Eleven reagent troughs hang in a row along a stainless tub. This part carries their front ends.

- Along the row, from the first trough's centre: troughs every 56 mm from 0 to 560; the face of a 2 mm cross wall at 587. A drawer passes on the other side, so nothing may reach beyond −30.
- Across: the tub's front wall is 97 mm from the troughs' centreline. It is cut away for the drawer up to −18 along the row, and from 578 on for a second drawer beyond the cross wall.
- Each trough has a lug 36 mm wide that ends 77 mm from the centreline. Take its underside as height 0.
- The cross wall has a notch, open at the top, 10.2 mm wide, centred 85 mm from the centreline, with its bottom at height 4.4.
- Load: a full trough with its rack weighs 8 N, half of it here, so 44 N in all.
- Troughs are lifted straight up by hand and must not wander along the row.
- Solvents, dyes and water.

An inverted channel fills the gap between wall and lugs: 24 mm wide, so its rear face is 73 mm from the centreline and each lug laps it by 4 mm. I fold it from 1.5 mm stainless 304 and weld it to the tub from −18 to 578; the 10 mm before that and the 9 mm after it stand free in the drawers' openings.

The lugs need both a seat and side guidance, and one cut gives both. Each window is 37 mm long, goes 4.5 mm into the top and 6 mm down the flange. The lug rests on the window's lower edge with 1 mm of play along the row, and nothing lies above it when the trough is lifted. Both edges of the channel have the same windows.

The flanges are 18 mm deep, so 12 mm remain below a window to carry the load. The channel starts at −28 and ends at the cross wall with a 10 mm tab that drops into the notch and sets the place of that end for welding. The other end can still tip, so it is clamped with its top at height 6 first.

CAD program (CadQuery, mm):

```python
"""Front rail.

x runs across, from the channel's middle toward the tub's front wall. y runs along the row,
with the first trough's centre at 126. z = 0 is the channel's top, 6 above the lugs' underside.
"""

import cadquery as cq

CHASSIS_T = 2
PANEL_T = 1.5
PITCH, STATIONS = 56, 13
STATION_Y = [70 + PITCH * k for k in range(STATIONS)]
RIM_Z = 226
RAIL_Z = 202
DIVIDER_Y = 713
RAIL_TAB = 5
LUG_DOWN = 30
LUG_WIDE = 36
WIDTH, DEPTH = 24, 18

first = 1
start = STATION_Y[first] - PITCH / 2
length = DIVIDER_Y - start

# Folded channel, open at the bottom
channel = (
    cq.Workplane("XY", origin=(0, start, -DEPTH))
    .box(WIDTH, length, DEPTH, centered=(True, False, False))
    .edges("|Y and >Z")
    .fillet(2 * PANEL_T)
)
inside = (
    cq.Workplane("XY", origin=(0, start, -DEPTH))
    .box(WIDTH - 2 * PANEL_T, length, DEPTH - PANEL_T, centered=(True, False, False))
    .edges("|Y and >Z")
    .fillet(PANEL_T)
)

# Tab into the divider
tab = cq.Workplane("XY", origin=(0, DIVIDER_Y, -PANEL_T)).box(
    2 * RAIL_TAB, CHASSIS_T, PANEL_T, centered=(True, False, False)
)

# Notches for the lugs
notches = (
    cq.Workplane("XY")
    .pushPoints([(x, y) for x in (-WIDTH / 2, WIDTH / 2) for y in STATION_Y[first:-1]])
    .box(9, LUG_WIDE + 1, 2 * (RAIL_Z - RIM_Z + LUG_DOWN))
)

result = channel.cut(inside).union(tab).cut(notches)
```
